The spring-loaded lever in a snap mechanism needs a bearing, 3,000 a year.

Datum is the top face of a 3 mm steel mounting plate, from which an M5 stud rises. The lever is steel, 3 mm thick, with an 8.2 mm bore. Its underside must run 8.5 mm above the datum. A 15 mm washer and a lock nut go on top, and tightening them must not pinch the lever.

The lever rocks 12 degrees and back in each operation, for 10,000 operations, greased. At the peak its spring pulls with 325 N, 13.15 mm above the datum, and a roller pushes on the lever's edge with about 255 N, at 101 degrees to that pull. Together they load the bearing sideways with some 370 N. Nothing else comes within 20 mm of the stud at this height.

The bearing also has to be a spacer, so I make both in one turned piece. Free-cutting brass machines quickly and runs well against a steel lever with grease.

The lower part is 16 mm across and 8.5 mm high and sets the lever's level. Above it is an 8 mm journal, 3.3 mm long. The washer clamps on the journal's end, so the 3 mm lever keeps 0.3 mm of end play however tight the nut is. The 5.3 mm bore slips over the M5 stud.

The spring pulls 13.15 mm above the plate and tries to tip the bush with 325 x 0.01315 = 4.27 Nm; the roller pushes 10 mm above it, with 255 x 0.010 = 2.55 Nm. At 101 degrees to each other they make 4.5 Nm. On a 16 mm foot, 570 N of clamping resists that, which an M5 stud gives easily; an 8 mm foot would need twice as much. Pressure on the journal is 370 / (8 x 3) = 15 MPa.

The part in FreeCAD (millimetres):

```python
"""Lever bush."""

import FreeCAD as App
import Part
from FreeCAD import Vector

PLATE = 3
BACK = 39.5  # heights from here to THROW_Z are those in the whole switch; the bush itself stands on z = 0, the plate's top face
DECK_Z, CHAMBER = BACK + 52, 24
ROTOR = Vector(0, 60.5, DECK_Z + CHAMBER)
ROOF = 4
FRAME_Z = ROTOR.z + CHAMBER + ROOF
BUSH_D = 8
BUSH_L = PLATE + 0.3
BUSH_FLANGE = (16, 4)
BUSH_BORE = 5.3
LEVER_Z = FRAME_Z + PLATE + BUSH_FLANGE[1]
ROLLER_H = 6
THROW_Z = LEVER_Z + PLATE + (ROLLER_H - PLATE) / 2

LEVER_BUSH = THROW_Z - FRAME_Z - PLATE
thick = LEVER_BUSH
journal = BUSH_L

flange, top = BUSH_FLANGE[0], thick + journal

body = Part.makeCylinder(flange / 2, thick).fuse(Part.makeCylinder(BUSH_D / 2, top))
bore = Part.makeCylinder(BUSH_BORE / 2, top + 2, Vector(0, 0, -1))

result = body.cut(bore).removeSplitter()
Part.show(result)
```
